The last piece of an X-ray applicator rests on the patient's skin round a 50 mm treatment field. Staff must see the edge of the lesion while they place it.
- Datum: the metal cone's shoulder, 57 mm across. The skin lies 25 mm beyond it.
- From the shoulder a spigot of 53.8 mm diameter projects 5 mm; its end has a 0.4 mm chamfer outside. The cone's bore is 50 mm.
- A silicone O-ring, centred 2.7 mm from the shoulder, stands 54.3 mm across when free. It alone should hold the piece.
- Pulled off by hand for cleaning or exchange.
- Pressed on the skin with up to 100 N.
- Nothing may enter the 50 mm beam; the outside should run on from the cone without a ledge.
- 100 a year.

Seeing the lesion decides the material: clear acrylic, turned from tube and polished.

The outside is 57 mm, flush with the cone, and the bore is 50 mm, so 3.5 mm of wall meets the skin. The outer edge there is rounded to 1 mm. Skin pressed with 100 N bulges into the bore, where a sharp inner edge would bear on it along a mere line, so this edge is rounded to 0.5 mm. The radius only widens the mouth, to 51 mm, and so stays out of the beam; between the two radii 2 mm of flat remain. At the other end a 54 mm counterbore slips over the spigot with 0.2 mm of play and squeezes the O-ring by about 0.15 mm all round. Its mouth has a 0.5 mm chamfer that leads the ring in.

The counterbore is 5.2 mm deep, 0.2 mm more than the spigot. The rim therefore seats on the shoulder and sets the 25 mm to the skin. That rim has about 176 mm², so 100 N press it with 0.6 MPa. The 1.5 mm skirt round the spigot carries this load and the squeeze of the ring.

The part in build123d (millimetres):

```python
"""Applicator tip 50. z = 0 is the flange face at the cone's other end; the cone's shoulder is at z = 64, the skin at z = 89."""

import math
from build123d import *

FIELDS = (20, 30, 50)
FLAT_Y = 46
SKIN_DISTANCE = 150
PORT_SEAT = 15
APPLICATOR_WALL = 3.5
TIP_L = 25
TIP_LAP = 5
TIP_WALL = 1.5
TIP_PLAY = 0.1
PITCH = {2: 0.4, 3: 0.5, 4: 0.7, 5: 0.8, 6: 1, 8: 1.25, 10: 1.5, 12: 1.75, 14: 1.5, 16: 1}
CUT = Mode.SUBTRACT


def spans(points):
    """A closed outline as (start, middle of an arc or None, end). A point's third number is a radius, or a chamfer if negative."""
    ends = []
    for k, point in enumerate(points):
        here = Vector(point[:2])
        size = point[2] if len(point) > 2 else 0
        back, on = ((Vector(points[(k + step) % len(points)][:2]) - here).normalized() for step in (-1, 1))
        half = math.radians(back.get_angle(on)) / 2
        leg = size / math.tan(half) if size > 0 else -size
        middle = here + (back + on).normalized() * (size / math.sin(half) - size) if size > 0 else None
        ends.append((here + back * leg, middle, here + on * leg))
    found = []
    for corner, following in zip(ends, ends[1:] + ends[:1]):
        found += [corner, (corner[2], None, following[0])]
    return [span for span in found if (span[2] - span[0]).length > 1e-6]


def outline(points):
    edges = [Edge.make_line(a, b) if middle is None else Edge.make_three_point_arc(a, middle, b) for a, middle, b in spans(points)]
    face = Face(Wire(edges))
    return face if face.normal_at().Z > 0 else -face


def turned(profile, mode=Mode.ADD, plane=Plane.XZ):
    """Revolves (radius, height) points about the plane's upright axis."""
    revolve(plane * outline(profile), Axis(plane.origin, plane.y_dir), mode=mode)


def facing(at, along):
    return Location(Plane(at, z_dir=along))


def drill_depth(hole):
    return hole.depth + {"plain": 0, "reamed": 1, "tapped": 2 * PITCH.get(hole.d, 0)}[hole.kind] * hole.blind


def drill(holes):
    tools = []
    for h in holes:
        mouth = [(h.d / 2, -0.2)]
        if h.sink:
            mouth = [(h.sink / 2 + 0.2, -0.2), (h.d / 2, (h.sink - h.d) / 2)]
        if h.seat:
            mouth = [(h.seat[0] / 2, -0.2), (h.seat[0] / 2, h.seat[1]), (h.d / 2, h.seat[1])]
        end = [(h.d / 2, h.depth + 0.2), (0, h.depth + 0.2)]
        if h.blind:
            step = [(h.pilot / 2, h.depth), (h.pilot / 2, drill_depth(h))] if h.pilot < h.d else []
            end = [(h.d / 2, h.depth), *step, (0, drill_depth(h) + h.point * h.pilot)]
        tools.append(Solid.revolve(Plane.XZ * outline([(0, -0.2), *mouth, *end]), 360, Axis.Z).moved(facing(h.at, h.along)))
    add(tools, mode=CUT)


APPLICATOR_L = SKIN_DISTANCE - FLAT_Y - PORT_SEAT
TIP_Z = APPLICATOR_L - TIP_L


def tip_bore_r(field):
    return field / 2 + APPLICATOR_WALL - TIP_WALL


def applicator_tip(field):
    """Flush with its cone, and a slip fit on it: only the O-ring holds it, with about 10 N, so it pulls off to be cleaned or changed. Both edges at the skin are rounded."""
    r, bore, floor = field / 2, tip_bore_r(field), TIP_Z + TIP_LAP + 2 * TIP_PLAY
    return [(bore, TIP_Z, -0.5), (r + APPLICATOR_WALL, TIP_Z), (r + APPLICATOR_WALL, APPLICATOR_L, 1), (r, APPLICATOR_L, 0.5), (r, floor), (bore, floor, 0.5)]


profile = applicator_tip(FIELDS[2])
holes = ()

with BuildPart() as part:
    turned(profile)
    if holes:
        drill(holes)

result = part.part
```
